Three small pins hold a paint cup to its lid. Please design the pin.

Each is fixed for good in a 2.6 mm hole through the cup's neck, which is 1.2 mm aluminium sheet. Measured inward from the neck's inner wall, the lid's ledge runs from 0.3 mm to 3.05 mm, where the lid's own wall rises. The pin rests on this ledge, whose top is 2 mm below the centre of the hole, and slides along it each time the cup is twisted on. One pin may carry 60 N when a full cup is jolted. Outside, hands grip the neck, so nothing sharp. Paint and thinner reach it. With three to a cup, that is 90,000 a year.

Thin sheet can't hold a thread, so the pin is a shouldered rivet. It is cold headed from 5052-H32 aluminium wire, soft enough for its tail to be spun over and of the same metal family as the cup.

The inner end is 4 mm in diameter, which puts its underside on the ledge, and 2.4 mm long. It covers about 2.1 mm of the ledge and stays 0.6 mm clear of the lid's wall. A 0.3 mm chamfer eases the tip.

The 4 mm shoulder bears on the inside of the neck while a 2.5 mm shank passes through the hole. The tail is set outside to a head 5 mm across and 0.9 mm high, rounded for the hand. With 60 N acting about 1.4 mm from the wall, the shank bends at 84 / 1.53 = 55 MPa, well under yield.

The model, in OpenSCAD:

```openscad
// Rivet, drawn with its tail set. Z = 0 is the shoulder, on the neck's inner wall; +Z points out of the cup.

$fn = 96;

CUP_WALL = 1.2;
RIVET_HEAD_D = 5;
RIVET_HEAD = 0.9;
RIVET_D = 2.5;
RIVET_GRIP = CUP_WALL + 0.05;
RIVET_PIN_D = 4; // the inner end, which slides along the lid's ledge
RIVET_PIN = 2.4;
PIN_CHAMFER = 0.3;
HEAD_FILLET = 0.7;

module rivet() {
    top = RIVET_GRIP + RIVET_HEAD;

    rotate_extrude()
        polygon(concat(
            [
                [0, -RIVET_PIN],
                [RIVET_PIN_D / 2 - PIN_CHAMFER, -RIVET_PIN],
                [RIVET_PIN_D / 2, -RIVET_PIN + PIN_CHAMFER],
                [RIVET_PIN_D / 2, 0],
                [RIVET_D / 2, 0],
                [RIVET_D / 2, RIVET_GRIP],
                [RIVET_HEAD_D / 2, RIVET_GRIP]
            ],
            [
                for (a = [0 : 360 / $fn : 90])
                    [RIVET_HEAD_D / 2 - HEAD_FILLET, top - HEAD_FILLET]
                        + HEAD_FILLET * [cos(a), sin(a)]
            ],
            [[0, top]]
        ));
}

rivet();
```
